Close off the inboard end of a wheel bearing on a rail cart, please, and let the fitter grease the bearing through your cover with an M8 x 1 nipple.

From the housing's end face, which is 160 mm across: the bore is 125 mm, and the bearing's outer ring lies 6 mm inside it. That ring must stay free to move 2 mm toward you. The shaft's end stands 9 mm out of the housing and turns, with a nut and a tab washer up to 98 mm across. The housing has four M8 threads on a 143 mm circle, 18 mm deep. Keep the cover and its nipple within 60 mm; beyond that the space is open for the grease gun, for more than a metre. The cover sees no load but grease pressure and the odd kick; the shop is dusty. 200 a year.

What matters is the gap to the bearing. A spigot 4 mm long, 124.94 mm in diameter, centres the cover in the bore and stops 2 mm short of the outer ring, so the bearing keeps its float.

Inside, a 108 mm pocket goes 12 mm deep from the housing's face. It clears the turning tab washer by 5 mm all round and the shaft's end by 3 mm, of which 1 mm is left when the bearing, and the shaft with it, has moved its 2 mm toward the cover. A 10 mm floor is left, enough for the nipple's thread in its centre, where grease arrives evenly round the shaft.

The flange is 160 mm across, like the housing, and 10 mm thick; outside it the body drops to 124 mm, so that the screw heads have a flat seat. At 200 a year I turn it from C45 bar and drill the four 9 mm holes in a jig; a pattern would not be worth its cost. It is painted.

The part in build123d (millimetres):

```python
"""Inner cover."""

import math
from build123d import *

WHEEL_BEARING = (70, 125, 31)  # 22214: bore, outside, width
HOUSING_D = 160
COVER_T, COVER_H, COVER_ROOM, COVER_PCD, COVER_SCREWS = 10, 22, (108, 12), 143, 4
FLOATING_SPIGOT = 4
COVER_BODY = [(WHEEL_BEARING[1] - 0.06, 0), (HOUSING_D, COVER_T), (124, COVER_H)]
INNER_COVER = [-FLOATING_SPIGOT, *COVER_BODY]
INNER_COVER_BORE = [-FLOATING_SPIGOT, COVER_ROOM]
CLEAR = {3: 3.2, 4: 4.5, 5: 5.5, 6: 6.6, 8: 9, 10: 11, 12: 13.5, 16: 17.5}


def stepped(outline, edge=1.0, inside=False, stock=None, open_ends=(True, True)):
    """(radius, z) along a turned outline, its free edges chamfered. stock: {diameter: extra metal a side}."""
    start, *steps = outline
    sign, points = -1 if inside else 1, []
    for k, (d, to, *kind) in enumerate(steps):
        if kind == ["cone"]:  # it rises from d to its larger neighbour
            way = 1 if k + 1 < len(steps) and steps[k + 1][0] > d else -1
            (tip, root), wide = (start, to)[::way], steps[k + way][0]
            extra = (stock or {}).get(wide, 0)
            points += [(d / 2, tip), *[(wide / 2 + extra, root + (root - tip) * 2 * extra / (wide - d))] * bool(extra)][::way]
            start = to
            continue
        extra = (stock or {}).get(d, 0)
        r = d / 2 + sign * extra
        for z, way, j in ((start, 1, k - 1), (to, -1, k + 1)):
            if 0 <= j < len(steps):
                drop = sign * (d - steps[j][0]) / 2
                size = min(edge, drop / 2) if drop > 1.2 and len(steps[j]) == 2 else 0
            else:
                size = edge * open_ends[j > 0]
            size += extra * bool(size)
            points += [(r - sign * size, z), (r, z + way * size)][::way] if size else [(r, z)]
        start = to
    return points


def section(outline, edge=1.0, **how):
    """Half the section of a turned outline, from the axis out."""
    points = stepped(outline, edge, **how)
    with BuildSketch(Plane.XZ) as half:
        Polygon((0, points[0][1]), *points, (0, points[-1][1]), align=None)
    return half.sketch


def circle_of(pcd, count, first=0):
    return [(pcd / 2 * math.cos(a), pcd / 2 * math.sin(a)) for a in (math.radians(first + 360 * k / count) for k in range(count))]


COVER_HOLES = circle_of(COVER_PCD, COVER_SCREWS, 45)
outline = INNER_COVER
bore = INNER_COVER_BORE
nipple = (0, 0)

with BuildPart() as cover:
    revolve(section(outline), Axis.Z)
    revolve(section(bore, 0.5, inside=True, open_ends=(True, bore[-1][1] == COVER_H)), Axis.Z, mode=Mode.SUBTRACT)
    with Locations(*COVER_HOLES):
        Hole(CLEAR[8] / 2)
    if nipple:
        with Locations(nipple):
            Hole(8 / 2)

result = cover.part
```
